Behind the dust filter of a robot vacuum, air must not slip round the filter's edge into the fan. The filter is 100 x 40 mm with a flat border of 4 mm, and it stands parallel to the bin's rear wall at a distance of 3.65 mm, held from the front; suction of up to 800 Pa draws it toward that wall. The seal has to stay on the filter when the user changes it, and 60,000 are needed a year.

Suction pulls the filter onto its seal with at most 800 Pa x 0.004 m² = 3.2 N, which helps but is too little to close a hard joint. Soft closed-cell foam closes it by its own spring; open cells would let fine dust through.

The seal is a frame of 100 x 40 mm with a web of 4 mm. It covers the filter's border and leaves all of the 92 x 32 mm pleated area open. At 5 mm thick it is squeezed by 1.35 mm in the 3.65 mm gap, about a quarter, which takes up the scatter of moulded walls.

Self-adhesive sheet keeps it on the filter, so both come out together. A steel-rule die cuts the inner and outer outlines in one stroke.

CAD program (CadQuery, mm):

```python
"""Filter seal."""

import cadquery as cq

SEAL_T = 5
FILTER_W = 100
FILTER_H = 40
FILTER_BORDER = 4

length = FILTER_H - 2 * FILTER_BORDER
width = FILTER_W - 2 * FILTER_BORDER
web = FILTER_BORDER
thick = SEAL_T

opening = cq.Workplane("XY").rect(length, width).extrude(thick).edges("|Z").fillet(0.6)

result = (
    cq.Workplane("XY")
    .rect(length + 2 * web, width + 2 * web)
    .extrude(thick)
    .edges("|Z")
    .fillet(1.5)
    .cut(opening)
)
```
